- 300 a year, for a wet-floor robot. The part carries one drive wheel and lets it drop into dips.
- Datum: pivot axis; x forward, y up, mm.
- Pivot: 8 mm pin in flanged bushes, 10 outside, flanges 1 thick, between lugs 22.5 apart.
- Wheel motor at (180, 0): fixed 15 mm axle with a 5 × 5 × 14 key, 20 mm long inside the part. The tyre, 150 in diameter, runs 34 outboard of the part's middle.
- Frame plate: y 16 to 20, open from x = 119 to 209. A rubber pad 6 thick and 30 long hangs under it at x = 95, and bears on the part.
- Spring: 20 outside, round an upright 10 mm rod at x = 225; it seats at y = 48 and pushes down with 80 N. A buffer's top is at y = 25; allow 11 of drop.
- Motor cable and brake cable, 7 and 4 thick, cross at (180, 33).
- Load: 340 N up at the tyre; 15 N·m peak torque.

One piece must run low under the frame plate, then climb through its opening to the spring. Milling it from 20 mm thick aluminium avoids a welded joint at that step.

The pad is the fulcrum, 85 mm from the axle: 340 N × 85 mm = 28.9 N·m, to which the motor's peak torque adds 15. The beam is 22 mm deep there, with a modulus of 1,613 mm³, so it sees 27 MPa in bending. It deepens toward a boss of 19 mm radius round the axle.

The motor's torque goes through the key: 15 N·m / 7.5 mm = 2,000 N on about 2 × 9 mm, or 111 MPa at peak. The keyway is broached.

The tail is 12 mm thick, with its underside at y = 36, which leaves the 11 mm of drop above the buffer. Its 16 × 12 mm slot lets the rod stay upright as the arm turns. A 14 mm hole passes both cables. The arm is tumbled and anodised, with its bores plugged to keep their fits.

The model, in OpenSCAD:

```openscad
// Swing arm. x runs forward from the pivot, y is up.

$fn = 96;

CHASSIS_Z = 91;
CHASSIS_T = 4;
CHASSIS_TOP = CHASSIS_Z + CHASSIS_T;
WHEEL_D = 150;
AXLE_Y = -25;
AXLE_D = 15;
KEY_W = 5;
KEYWAY = 9.8;
ARM_W = 20;
PIVOT_Y = 155;
PIVOT_Z = 75;
ARM_EYE = 10;
ARM_BOSS = 19;
ARM_TAIL = 16;
TAIL_T = 12;
ARM_SLOT = [16, 12];
LEAD_RISE = 33;
LEAD_HOLE = 14;
GUIDE_Y = -70;
BUFFER_H = 5;
DROOP = 11;
SPRING_Z = CHASSIS_TOP + BUFFER_H + DROOP + TAIL_T;
BUSH_D = 10;

AXLE_AT = [PIVOT_Y - AXLE_Y, WHEEL_D / 2 - PIVOT_Z];
TAIL_AT = PIVOT_Y - GUIDE_Y;
TAIL_TOP = SPRING_Z - PIVOT_Z;

half = ARM_W / 2;
edge = 0.4;
eps = 0.01;

// Points on an arc about c, from angle a0 to a1.
function arc(c, r, a0, a1) =
    let (n = max(2, ceil($fn * abs(a1 - a0) / 360)))
    [for (i = [0:n]) let (a = a0 + (a1 - a0) * i / n) c + r * [cos(a), sin(a)]];

// The corner p between a and b, rounded to radius r.
function rounded(a, p, b, r) =
    let (
        u = (a - p) / norm(a - p),
        v = (b - p) / norm(b - p),
        h = acos(u * v) / 2,
        c = p + (u + v) / norm(u + v) * r / sin(h),
        t = p + u * r / tan(h) - c,
        a0 = atan2(t[1], t[0]),
        way = sign(u[1] * v[0] - u[0] * v[1])
    )
    arc(c, r, a0, a0 + way * (180 - 2 * h));

// A hole along z through the arm, chamfered at both ends.
module bore(d, at = [0, 0]) {
    r = d / 2;
    translate(at)
        rotate_extrude()
            polygon([
                [0, -half - eps],
                [r + edge + eps, -half - eps],
                [r, -half + edge],
                [r, half - edge],
                [r + edge + eps, half + eps],
                [0, half + eps]
            ]);
}

// A slim beam under the chassis, the axle's boss, and a tail that reaches over the chassis.
module arm_outline() {
    x = AXLE_AT[0];
    y = AXLE_AT[1];
    r = ARM_BOSS;
    end = TAIL_AT + ARM_TAIL;
    low = TAIL_TOP - TAIL_T;
    knee = [70, -ARM_EYE];
    turn = atan2(knee[1] - y, knee[0] - x) + acos(r / norm(knee - AXLE_AT));
    touch = AXLE_AT + r * [cos(turn), sin(turn)];
    polygon(concat(
        rounded([0, ARM_EYE], [x - 52, ARM_EYE], [x - 14, TAIL_TOP], 12),
        rounded([x - 52, ARM_EYE], [x - 14, TAIL_TOP], [x + r, TAIL_TOP], 12),
        rounded([x + r, TAIL_TOP], [end, TAIL_TOP], [end, low], 3),
        rounded([end, TAIL_TOP], [end, low], [x + r + 7, low], 3),
        arc([x + r + 7, low - 7], 7, 90, 180),
        arc(AXLE_AT, r, 0, turn),
        rounded(touch, knee, [0, -ARM_EYE], 60),
        arc([0, 0], ARM_EYE, 270, 90)
    ));
}

module tail_slot() {
    reach = (ARM_SLOT[0] - ARM_SLOT[1]) / 2;
    translate([TAIL_AT, 0, 0])
        rotate([90, 0, 0])
            linear_extrude(2 * (TAIL_TOP + eps), center = true)
                hull()
                    for (side = [-1, 1])
                        translate([side * reach, 0])
                            circle(d = ARM_SLOT[1]);
}

difference() {
    linear_extrude(ARM_W, center = true)
        arm_outline();
    bore(BUSH_D);
    bore(AXLE_D, AXLE_AT);
    bore(LEAD_HOLE, AXLE_AT + [0, LEAD_RISE]);
    // keyway to DIN 6885
    translate([AXLE_AT[0] - KEY_W / 2, AXLE_AT[1], -half - eps])
        cube([KEY_W, KEYWAY, ARM_W + 2 * eps]);
    tail_slot();
}
```
